- Locks the telescopic leg tubes of an exoskeleton's right leg at a chosen length, by hand. It serves at thigh and shank alike.
- Datum: the tubes' common axis and the outer tube's lower end.
- Outer tube: hexagon, 24 mm across flats, corners of 2 mm radius. One corner is slit 1.6 mm wide over the last 30 mm.
- Inner tube: carbon hexagon, 20 mm across flats, corners of 3.5 mm radius, sliding out of the end.
- Hand lever: M5 stud 16 mm long, with a 9 mm seat. It must sit on the leg's outer side.
- Load: up to 750 N along the tubes in a stumble, pushing them together.
- Dry indoor use; lengths change between wearers. Four a year.

The collar must squeeze a carbon tube evenly, so it grips all six flats instead of pressing with a screw tip. It is milled from 7075, 12 mm high and 34 mm across, and anodised black.

The lower 7 mm are jaws, 20.1 mm across flats, so the tube slides freely until the lever closes them. The upper 5 mm form a step of 24.2 mm for the outer tube's end. That end is bonded in opposite the slit, so both open and close together, and the tubes' thrust passes through the step.

The 3.6 mm slit lies at a hexagon corner, between two ears 6.2 mm thick. The outer ear has a clearance hole and the other is tapped, which uses the whole 16 mm stud. With friction of 0.2, 750 N needs 3.8 kN of pressure round the tube, or 0.6 kN of hoop pull. The grip is to be tested.

The part in FreeCAD (millimetres):

```python
"""Right collar."""

import math
import FreeCAD as App
import Part
from FreeCAD import Vector

RIGHT = -1
CLEAR = {3: 3.4, 4: 4.5, 5: 5.5, 6: 6.6}         # clearance holes
SMALL_CORNER = 1.7
TUBE_AF = 20
TUBE_R = 3.5
SLEEVE_AF = 24
SLEEVE_R = 2
COLLAR_R = 17
COLLAR_H = 12
COLLAR_STEP = 7
COLLAR_PLAY = 0.2
COLLAR_SLIT = 3.6
EAR_W = 16
EAR_X = 26
STUD_X = 20.5
COLLAR_GRIP_PLAY = 0.1                           # of its jaws on the tube, before the lever closes them
GAUGE = 1e-6


def sin(a):
    return math.sin(math.radians(a))


def cos(a):
    return math.cos(math.radians(a))


def polar(radius, angle):
    return radius * cos(angle), radius * sin(angle)


def upright(shape):
    """The edges of a shape that run from one height to another."""
    return [e for e in shape.Edges if abs(e.Vertexes[0].Z - e.Vertexes[-1].Z) > GAUGE]


def hexagon(flats, radius, bottom, height):
    """A hexagonal prism with rounded corners, two of them along x."""
    points = [Vector(*polar(flats / 2 / cos(30), 60 * k), bottom) for k in range(6)]
    prism = Part.Face(Part.makePolygon(points + points[:1])).extrude(Vector(0, 0, height))
    return prism.makeFillet(radius, upright(prism))


def make_collar(side):
    """A slit collar whose jaws grip the tube. The sleeve's end stands in its step, where it is bonded opposite the slit, and gives with it. The lever sits on the outer side.
    The origin is on the tubes' axis at the collar's mid-height, 1 mm below the end of the sleeve, the outer tube; z points up and x to the slit."""
    bottom = -COLLAR_H / 2
    ear = Part.makeBox(EAR_X, EAR_W, COLLAR_H, Vector(0, -EAR_W / 2, bottom))
    ear = ear.makeFillet(1, [e for e in upright(ear) if e.CenterOfMass.x > EAR_X - GAUGE])
    collar = Part.makeCylinder(COLLAR_R, COLLAR_H, Vector(0, 0, bottom)).fuse(ear).removeSplitter()
    corners = [e for e in upright(collar)
               if abs(math.hypot(e.CenterOfMass.x, e.CenterOfMass.y) - COLLAR_R) < 0.01
               and abs(abs(e.CenterOfMass.y) - EAR_W / 2) < 0.01]
    collar = collar.makeFillet(SMALL_CORNER, corners)

    collar = collar.cut(hexagon(TUBE_AF + COLLAR_GRIP_PLAY, TUBE_R + COLLAR_GRIP_PLAY / 2, bottom, COLLAR_H))
    collar = collar.cut(Part.makeBox(EAR_X, COLLAR_SLIT, COLLAR_H, Vector(0, -COLLAR_SLIT / 2, bottom)))
    collar = collar.cut(hexagon(SLEEVE_AF + COLLAR_PLAY, SLEEVE_R + COLLAR_PLAY / 2,
                                bottom + COLLAR_STEP, COLLAR_H - COLLAR_STEP))

    stud = Vector(STUD_X, 0, 0)
    collar = collar.cut(Part.makeCylinder(CLEAR[5] / 2, EAR_W / 2, stud, Vector(0, side, 0)))
    collar = collar.cut(Part.makeCylinder(5 / 2, EAR_W / 2, stud, Vector(0, -side, 0)))
    return collar.removeSplitter()


result = make_collar(RIGHT)
Part.show(result)
```
